Two of these arms per mixer carry floor scrapers and blades through a drum of putty at 62 rpm. That makes 400 a year.

Measure radii from the shaft's axis and heights from the drum's floor. The arm starts in a hub socket of 40.2 mm diameter, which points outward at height 450, from radius 28 to the hub's surface at 40. It has to reach down to height 17 at radius 172, where a welded cap closes it. From height 93 to 101 two flat ties, 20 mm wide, butt against it with ends hollowed to 40.2 mm diameter, and are welded on. Putty stands up to height 397. Fixed baffles fill the space out to radius 122.

In a peak, with the ties sharing the load, the arm takes 680 N sideways, at worst 425 mm below the socket's axis. The putty is wet, alkaline and gritty, and everything gets hosed out daily.

Sideways force at the foot bends the arm at the hub and twists it too. A round tube takes both, and putty washes off it easily.

The 40 mm diameter follows from the socket; the wall is my choice. With 3 mm, bending at the hub's surface is 680 N x 132 mm = 90 N m, or 30 MPa. Twist is 680 N x 425 mm = 289 N m, or 48 MPa. Together that is about 88 MPa, against some 210 for 304.

One mandrel bend of 70 mm radius turns the tube from the hub down to the floor, with no welded corner to crack or to hold dried putty. It leaves 74 mm straight toward the hub and 363 mm straight below, where the scraper's plate and the blades are welded on. The horizontal part runs above the putty. At radius 172 the tube passes the baffles with 30 mm to spare.

CAD program (FreeCAD, mm):

```python
"""Inner arm.

The origin lies on the shaft's axis at the height of the socket's axis, 450 above the drum's floor; z points up.
ARM_Z and ARM_END are heights above the ground, where the drum's floor is at 833.
"""

import FreeCAD as App
import Part
from FreeCAD import Vector

ARM_D = 40
ARM_WALL = 3
ARM_Z = 1283
ARM_R = 70
ARM_ROOT = 28
ARM_END = 850
INNER_ARM = 172


def arm_path(reach):
    return [Vector(ARM_ROOT, 0, 0), Vector(reach, 0, 0), Vector(reach, 0, ARM_END - ARM_Z)]


def bent_rod(points, radius, r):
    start, corner, end = points
    bend_start = corner - Vector(r, 0, 0)
    bend_end = corner - Vector(0, 0, r)
    level = Part.makeCylinder(radius, bend_start.x - start.x, start, Vector(1, 0, 0))
    disc = Part.Face(Part.Wire(Part.makeCircle(radius, bend_start, Vector(1, 0, 0))))
    bend = disc.revolve(bend_start - Vector(0, 0, r), Vector(0, 1, 0), 90)
    drop = Part.makeCylinder(radius, bend_end.z - end.z, bend_end, Vector(0, 0, -1))
    return level.multiFuse([bend, drop]).removeSplitter()


points = arm_path(INNER_ARM)
d = ARM_D
wall = ARM_WALL
r = ARM_R

tube = bent_rod(points, d / 2, r).cut(bent_rod(points, d / 2 - wall, r))

result = tube.removeSplitter()
Part.show(result)
```
